- Clamps a carbon propeller onto a drone's motor. Datum: the top of the propeller's hub, z up.
- The hub is 44 mm across and 16 mm thick, with four 3.2 mm holes on a 23 mm circle. Below it the motor's bell has M3 threads in line with them.
- The motor shaft ends 1 mm below the hub's top, with an M4 thread in its end.
- The propeller pulls upward with up to 80 N, against this piece. The motor's torque reaches 4.5 N m.
- It spins at up to about 5,500 rpm, in spray and dust.
- Propellers are changed in the field with hex keys.
- 1,800 a year.

Lift tries to raise the hub off the motor, so this cap and its four screws hold the propeller down: 20 N a screw, which is little. The cap's real task is to spread the screws' clamping over the carbon, which point loads would crush.

I make it a 32 mm disc, 4 mm thick, in 6061. The four M3 holes are counterbored 6 mm wide to half depth. That leaves 2 mm under each head and sinks the heads partly out of the way. A 4.5 mm centre hole takes an M4 screw into the shaft as a second hold.

A round part turned from bar is balanced as it comes off the lathe, which matters at this speed. The holes are drilled and counterbored afterward, the top edge has a 1 mm chamfer, and the disc is anodised.

CAD program (CadQuery, mm):

```python
"""Prop cap."""

import cadquery as cq

M3_CLEAR = 3.4
M4_CLEAR = 4.5
PROP_PCD = 23
PROP_CAP = (32, 4)


d, t = PROP_CAP
cap = (
    cq.Workplane("XY")
    .circle(d / 2)
    .extrude(t)
    .faces(">Z")
    .edges()
    .chamfer(1)
    .faces(">Z")
    .workplane(origin=(0, 0, t))
    .hole(M4_CLEAR)
    .faces(">Z")
    .workplane(origin=(0, 0, t))
    .polarArray(PROP_PCD / 2, 45, 360, 4)
    .cboreHole(M3_CLEAR, 6, t / 2)
)

result = cap
```
